Four arms of a quadcopter's frame meet at its centre, clamped between two flat plates. This part fills the space between their roots and squares them while they are bolted up.

- The arms lie at 45°, 135°, 225° and 315°. Each is 9 mm thick and ends in a flat face 26 mm wide, 22 mm from the centre.
- Each arm has two M4 bolts in 4.5 mm holes, 30 and 48 mm from the centre. Their play alone would let it swing.
- The plates cover the part above and below. Four press nuts hang 1.5 mm down from the upper plate, inside the part, at the corners of a 20 mm square about the centre. Each is 6.3 mm across.
- A flat harness of eleven cores passes through the centre. It lies folded there, 14 mm wide, and reaches 15 mm to one side. Nothing may chafe or short it.
- The arms push on the part only lightly, during assembly.
- 200 a year.

The arms need four true flats to butt against, and the harness needs a smooth hole that doesn't conduct. Phenolic laminate does both, is lighter than aluminium, and is strong enough for a light push. It is routed from 9 mm sheet, skimmed to 8.5. The full 9, the thickness of the arms, would leave nothing to spare: laminate sheet and the arms' aluminium plate each vary by some tenths, and a thick part between thin arms would hold the plates off them. At 8.5 the part is 0.5 thinner than the arms, so that the plates close on the arms.

The outline is an octagon. Four of its sides face the arms, 21.95 from the centre. That leaves 0.05 at each root, less than the 0.25 that a bolt can shift in its hole, so every arm can be pushed home and squared before its bolts are tightened. Corners are rounded to 2.5.

The hole is 36 across. The folded harness reaches √(7² + 15²) = 16.6 from the centre, inside the hole's 18. The press nuts reach further, √(10² + 10²) + 3.15 = 17.3, and clear the hole's wall by 0.7. The thinnest wall, behind each flat, is just under 4. The part needs no fastener, since the arm roots and the plates shut it in.

The part in CadQuery (millimetres):

```python
"""Centre key."""

import math
import cadquery as cq

CUTTER_R = 2.5  # rounds the outline's corners
ARM_T = 9
ARM_ANGLES = (-45, 45, 135, 225)
ROOT_W = 26
ROOT_R = 22
KEY_HOLE = 36
KEY_PLAY = 0.05
KEY_T = ARM_T - 0.5  # skimmed, so that the plates close on the arms


def polar(r, angle, across=0):
    """The point r along a ray, and across to its left."""
    c, s = math.cos(math.radians(angle)), math.sin(math.radians(angle))
    return (r * c - across * s, r * s + across * c)


flat = ROOT_R - KEY_PLAY
key = (
    cq.Workplane("XY")
    .polyline([polar(flat, a, v) for a in ARM_ANGLES for v in (-ROOT_W / 2, ROOT_W / 2)])
    .close()
    .extrude(KEY_T)
    .edges("|Z")
    .fillet(CUTTER_R)
    .cut(cq.Workplane("XY").circle(KEY_HOLE / 2).extrude(KEY_T))
)

result = key
```
